This part hangs a robot's shoulder reducer under the base casting, 900 times a year. Dimensions are in mm from the shoulder axis, with z toward the arm, x outward and y down. The base's underside lies at y = -107, with M8 clearance holes at x = ±30 and ±75 and 8 mm dowels at x = ±53, all at z = -45.5. The reducer has a 110 pilot, a flange seating at z = -57 and eight M5 screws on 135; an 80 × 110 × 10 shaft seal sits in front of the pilot, from z = -45 to -35. A cover, which begins at z = -38, closes round it on 5 mm foam. At that end its inside walls stand at x = -87 and 95 at the top, drawing in 2°, with a floor at y = 95; toward the back the wall at -87 runs off at 30° toward -x. A like strip of foam, glued to the base's rim, passes the plate inside both walls at y = -85.5. The cover's M4 screws come from +x at y = -60 and 45, z = -50. An 8 mm setting pin must stand toward the arm at x = 66.2, y = 41.8. The drive's peak is 360 N·m, and a hard stop pulls down with up to 20 kN at z = 0.

The reducer's axis must stay parallel to the base, so pilot bore, flange face and top edge are milled in one set-up from 6061 plate.

The plate is 23 mm thick, from z = -57 to -34. One 110 H7 bore takes the reducer's pilot from behind and the shaft seal from the front.

The hard stop decides the top joint. 20 kN acts 45.5 mm in front of the screws, which makes 910 N·m. Over half the plate's thickness that asks 79 kN from four M8 screws, or 20 kN each, plus 5 kN of direct pull. That needs screws of class 10.9 or better, and the threads are 22 mm deep for it.

One dowel sits in a round hole and the other in a slot, so that they locate without fighting. The outline follows the cover's outer wall and floor with 0.3 mm of gap, but for a notch from the top edge to y = -69 that lets the base's foam strip pass. Its front part stands 3.55 mm off the cover for the foam. The setting pin's hole is 12 mm deep.

On the -x side the cover's wall runs off at 30°. The rim's edge runs straight and stands 3 to 11 mm off the cover there, which does no harm. Under the foam a straight edge would leave a gap of 4.1 mm along x at z = -38 and 7.0 mm at z = -43. The foam would touch over only 1.6 mm of its width, squeezed by 0.9 mm at most, and a little play in the cover would open the seal. So the front part's edge on that side is bevelled at 30°, 2.9 mm further out at z = -43 than at z = -38, and 3.55 mm holds across the foam.

The part in build123d (millimetres):

```python
"""Reducer bracket."""

import math
from build123d import *

SHOULDER_R = 160
SHOULDER_DROP = 145
PITCH = {3: 0.5, 4: 0.7, 5: 0.8, 6: 1, 8: 1.25, 12: 1.75}
TAP_DRILL = {3: 2.5, 4: 3.3, 5: 4.2, 6: 5, 8: 6.8, 12: 10.2}
LEAD_IN = 0.5
SLOT_PLAY = 2  # along the slot of a dowel that only clocks
COVER_IN, COVER_OUT = 2, 258
COVER_START = 38
COVER_KNEE = 155
KNEE_ANGLE, KNEE_R = 30, 100  # the inner side turns away from the next arm
COVER_TOP = 38.5
NECK_DEPTH, NECK_R = 243, 25
BELLY_DEPTH, BELLY_R = 342, 116
BELLY_AT = 315
BELLY_BLEND_R = 34
COVER_WALL = 3
COVER_DRAFT = 2
NECK_SCREW_DROPS = (85, 190)
FOAM, FOAM_SET, FOAM_DROP = 5, 3.55, 59.5  # the cover's seals: square section, squeezed, depth of the one on the base's rim
BASE_T = 38
BRACKET_FRONT, BRACKET_T = 34, 23
BRACKET_GAP = 0.3  # inside the cover
BRACKET_SCREWS = (85, 130, 190, 235)
BRACKET_DOWELS, DOWEL_D, DOWEL_SEAT = (107, 213), 8, 12
REDUCER_PILOT = 110
REDUCER_PCD = 135
ZERO_PIN_D, ZERO_PIN_SEAT, ZERO_PIN_AT = 8, 12, 45  # the hub's lower flank lies on a setting pin when the arm is level
HUB_R = 60
HUB_NOSE = 72
HUB_LAND = 35
DOWN = (Align.CENTER, Align.CENTER, Align.MAX)
BRACKET_BACK = BRACKET_FRONT + BRACKET_T
BRACKET_MID = BRACKET_FRONT + BRACKET_T / 2
NECK_SEAL_END = COVER_START + FOAM


def tan(degrees):
    return math.tan(math.radians(degrees))


def polar(radius, degrees):
    return radius * math.cos(math.radians(degrees)), radius * math.sin(math.radians(degrees))


def bolt_circle(d, count, start=0):
    return [polar(d / 2, start + 360 * k / count) for k in range(count)]


def tangent_angle(radius, point, side):
    """Where the tangent from a point touches a circle about the origin."""
    return math.degrees(math.atan2(point[1], point[0]) + side * math.acos(radius / math.hypot(*point)))


REDUCER_SCREWS = bolt_circle(REDUCER_PCD, 8, 22.5)
FLANK_ANGLE = tangent_angle(HUB_R, (HUB_NOSE, HUB_LAND), 1)


def outline(points, plane=Plane.XY):
    """A closed outline through corners (x, y), or (x, y, radius) where they are rounded."""
    with BuildSketch(plane) as sketch:
        with BuildLine():
            Polyline([p[:2] for p in points], close=True)
        make_face()
        for x, y, radius in (p for p in points if len(p) > 2):
            fillet(sketch.vertices().sort_by_distance((x, y, 0))[0], radius)
    return sketch.sketch


def half_section(*points):
    """The section of a round piece about z, through (radius, z)."""
    return outline(points, Plane.XZ)


def facing(point, normal):
    return Plane(point, z_dir=normal).location


def underneath(points, z):
    return [Pos(x, y, z) * Rot(180, 0, 0) for x, y in points]


def drill_depth(d, thread):
    return thread + 3 * PITCH[d]


def drilled(mouths, d, depth):
    """Blind holes that end in the drill's point."""
    with BuildPart(mode=Mode.PRIVATE) as hole:
        revolve(half_section((0, 0), (d / 2, 0), (d / 2, -depth), (0, -depth - 0.3 * d)), Axis.Z)
    with Locations(*mouths):
        add(hole.part, mode=Mode.SUBTRACT)


def bored(mouths, d, depth, lead_in=0):
    """Holes with a flat floor, or through ones."""
    with Locations(*mouths):
        Cylinder(d / 2, depth, align=DOWN, mode=Mode.SUBTRACT)
        if lead_in:
            Cone(d / 2, d / 2 + lead_in, lead_in, align=DOWN, mode=Mode.SUBTRACT)


def tapped(mouths, d, thread):
    drilled(mouths, TAP_DRILL[d], drill_depth(d, thread))
    bored(mouths, d, thread)


def dowel_slot(mouth, d):
    with BuildSketch(Plane(mouth.position, x_dir=(1, 0, 0), z_dir=Plane(mouth).z_dir)) as sketch:
        SlotOverall(d + SLOT_PLAY, d)
    return sketch.sketch


def lean(depth):
    """How far the cover's walls have drawn in at this depth."""
    return (depth - COVER_TOP) * tan(COVER_DRAFT)


def inner_side(run, inset):
    """x of the cover's inner side at its rim."""
    radius = KNEE_R - inset
    short = max(COVER_KNEE + KNEE_R * tan(KNEE_ANGLE / 2) - run, 0)
    on_arc = min(short, polar(radius, KNEE_ANGLE)[1])
    return COVER_IN + KNEE_R - math.sqrt(radius**2 - on_arc**2) + (short - on_arc) * tan(KNEE_ANGLE)


def keel(run, inset):
    """Depth of the cover's lowest line: flat under the reducer, then two arcs down to the belly."""
    length, drop = BELLY_AT - COVER_KNEE, BELLY_DEPTH - NECK_DEPTH
    radii = (length**2 + drop**2) / (2 * drop)
    blend, past = BELLY_BLEND_R + inset, max(run - COVER_KNEE, 0)
    if past < blend * length / radii:
        return NECK_DEPTH - inset + blend - math.sqrt(blend**2 - past**2)
    return BELLY_DEPTH - inset - (radii - blend) + math.sqrt((radii - blend) ** 2 - (length - past) ** 2)


def cover_corners(run, inset, top):
    """The cover's cross-section: (x, depth) at the rim and (x, depth, radius) at the bottom."""
    depth, inner, outer = keel(run, inset), inner_side(run, inset), COVER_OUT - inset
    radius = NECK_R - inset + (BELLY_R - NECK_R) * (depth + inset - NECK_DEPTH) / (BELLY_DEPTH - NECK_DEPTH)
    return [(inner + lean(top), top), (inner + lean(depth), depth, radius), (outer - lean(depth), depth, radius), (outer - lean(top), top)]


def neck_screw_seats():
    """Where the cover is screwed to the bracket's edge."""
    return [facing((COVER_OUT - lean(z), -(NECK_SEAL_END + BRACKET_BACK) / 2, -z), (1, 0, -tan(COVER_DRAFT))) for z in NECK_SCREW_DROPS]


DRIVE_IN_LIMB = Pos(SHOULDER_R, 0, -SHOULDER_DROP) * Rot(-90, 0, 0)
ZERO_HOLE = Rot(0, 0, FLANK_ANGLE) * Pos(HUB_R + ZERO_PIN_D / 2, -ZERO_PIN_AT, -BRACKET_FRONT)


def bracket_sketch(section, run=BRACKET_BACK):
    return outline([(x - SHOULDER_R, depth - SHOULDER_DROP, *radius) for x, depth, *radius in section], Plane.XY.offset(-run))


def bracket_outline(gap, run, top=BASE_T):
    """This far inside the cover's walls as they stand at this run."""
    return bracket_sketch(cover_corners(run, COVER_WALL + gap, top), run)


def bracket_rim():
    """Close inside the cover's outer wall and floor, but for a notch that lets the foam strip on the base's rim pass."""
    floor, run_out, wall = FOAM_DROP + FOAM + 1, NECK_SCREW_DROPS[0] - 9, COVER_OUT - COVER_WALL
    notch = [(wall - BRACKET_GAP - lean(run_out), run_out), (wall - FOAM_SET - lean(floor), floor, 10), (wall - FOAM_SET - lean(BASE_T), BASE_T)]
    return bracket_sketch(cover_corners(COVER_START, COVER_WALL + BRACKET_GAP, BASE_T)[:-1] + notch)


def bracket_top(places):
    return [facing((x - SHOULDER_R, BASE_T - SHOULDER_DROP, -BRACKET_MID), (0, -1, 0)) for x in places]


def bracket_side():
    return [DRIVE_IN_LIMB.inverse() * seat * Pos(0, 0, -COVER_WALL) for seat in neck_screw_seats()]


with BuildPart() as bracket:
    extrude(bracket_rim(), BRACKET_BACK - NECK_SEAL_END, dir=(0, 0, 1))
    loft([bracket_outline(FOAM_SET, run) for run in (NECK_SEAL_END, BRACKET_FRONT)])  # stepped back for the neck seal, and bevelled along the cover's slanted wall
    bored(underneath([(0, 0)], -BRACKET_BACK), REDUCER_PILOT, BRACKET_T, LEAD_IN)
    bored([Pos(0, 0, -BRACKET_FRONT)], REDUCER_PILOT, 1, LEAD_IN)
    tapped(underneath(REDUCER_SCREWS, -BRACKET_BACK), 5, 14)
    tapped(bracket_top(BRACKET_SCREWS), 8, 22)
    hole, slot = bracket_top(BRACKET_DOWELS)
    drilled([hole], DOWEL_D, DOWEL_SEAT + 2)
    extrude(dowel_slot(slot, DOWEL_D), -DOWEL_SEAT - 2, mode=Mode.SUBTRACT)
    tapped(bracket_side(), 4, 9)
    drilled([ZERO_HOLE], ZERO_PIN_D, ZERO_PIN_SEAT)

result = bracket.part
```
